A motor drive board in a robot's shoulder makes about 9.5 W and has no moving air. This part carries the board and takes its heat to the casting. One an arm, 400 a year.

Zero is the board's underside, z toward the board; x = y = 0 is the centre of its cable hole. The board is round at a radius of 33.5 mm on the −x side and ends straight at x = 37. Its M3 screws are at (−29, 0), (25, ±29) and (32.5, 0). The hot transistors hang 1.1 mm below it, in two fields of 19 × 14 mm centred at (10.25, ±24); soft insulating pads, 2 mm thick before squeezing, will lie against them.

The casting offers two flat spots of 8 mm at (48, ±38), z = −7.5, each with an M3 thread.

Behind the board a 32 mm hub turns about the centre and reaches up to z = −2.8; a 44 mm ring on it reaches −6.8. Leads rise past the board's straight end: at x = 40 to 46 within 11 mm of the middle line, and at x = 47 to 51 within 27 mm of it.

Heat has to travel some 40 mm sideways from the transistors to the casting, so conductivity decides: 6061, milled from both sides.

The plate is 3 mm thick with its top at −2.5, which squeezes the pads from 2 to 1.4 mm. Its underside at −5.5 clears the turning ring by 1.3 mm, and a 34 mm hole lets the hub turn inside it.

Under the board it follows the board's outline. Two arms then spread to the casting's spots and leave a gap between them for the leads. An arm is about 15 mm wide, so half the heat makes 4.8 × 0.04 / (167 × 45 × 10⁻⁶) = 26 K along it.

Four bosses, 2.5 mm high and threaded right through, carry the board. Two feet, 2 mm high, stand on the spots, so only small faces need to be true.

CAD program (CadQuery, mm):

```python
"""Shoulder heat plate. Carries a drive on four bosses, and leads its heat through two feet into the casting"""

import cadquery as cq

CLEARANCE = {2.5: 2.9, 3: 3.4, 4: 4.5, 5: 5.5, 6: 6.6, 8: 9}
BOARD_R = 33.5
BOARD_END = 37
BOARD_CORNER = 4
BOARD_SCREWS = ((-29, 0), (25, 29), (25, -29), (32.5, 0))
HEAT_T, HEAT_GAP, HEAT_BORE, HEAT_BOSS, HEAT_FOOT_D, HEAT_FOOT_H = 3, 2.5, 34, 6.5, 7.5, 2  # the plate under the board
HEAT_SEAT = -HEAT_GAP - HEAT_T - HEAT_FOOT_H
NARROW_FOOT, WIDE_FOOT = (31.5, 28.5), (48, 38)
HEAT_OUTLINES = {NARROW_FOOT: ((BOARD_END, BOARD_R),), WIDE_FOOT: ((BOARD_END, 18), (53, 35), (53, 43), (44, 43), (20, BOARD_R))}


def both_sides(spot):
    return [(spot[0], side * spot[1]) for side in (1, -1)]


def drive_plate(corners, z, thickness):
    """Round toward -x; toward +x it has these corners on each side."""
    half = [*corners, (0, BOARD_R)]
    return (
        cq.Workplane("XY", origin=(0, 0, z))
        .polyline([(x, -y) for x, y in reversed(half)] + half)
        .threePointArc((-BOARD_R, 0), (0, -BOARD_R))
        .close()
        .extrude(thickness)
        .edges("|Z")
        .filter(lambda e: e.Center().x > 1)
        .fillet(BOARD_CORNER)
    )


foot = WIDE_FOOT

plate = drive_plate(HEAT_OUTLINES[foot], -HEAT_GAP - HEAT_T, HEAT_T)
bore = cq.Workplane("XY", origin=(0, 0, HEAT_SEAT)).circle(HEAT_BORE / 2).extrude(-HEAT_SEAT)
bosses = cq.Workplane("XY", origin=(0, 0, -HEAT_GAP)).pushPoints(BOARD_SCREWS).circle(HEAT_BOSS / 2).extrude(HEAT_GAP)
feet = cq.Workplane("XY", origin=(0, 0, HEAT_SEAT)).pushPoints(both_sides(foot)).circle(HEAT_FOOT_D / 2).extrude(HEAT_FOOT_H)

board_holes = cq.Workplane("XY").pushPoints(BOARD_SCREWS).circle(3 / 2).extrude(-HEAT_GAP - HEAT_T)
foot_holes = (
    cq.Workplane("XY", origin=(0, 0, -HEAT_GAP))
    .pushPoints(both_sides(foot))
    .circle(CLEARANCE[3] / 2)
    .extrude(-HEAT_T - HEAT_FOOT_H)
)

result = plate.cut(bore).union(bosses).union(feet).cut(board_holes).cut(foot_holes)
```
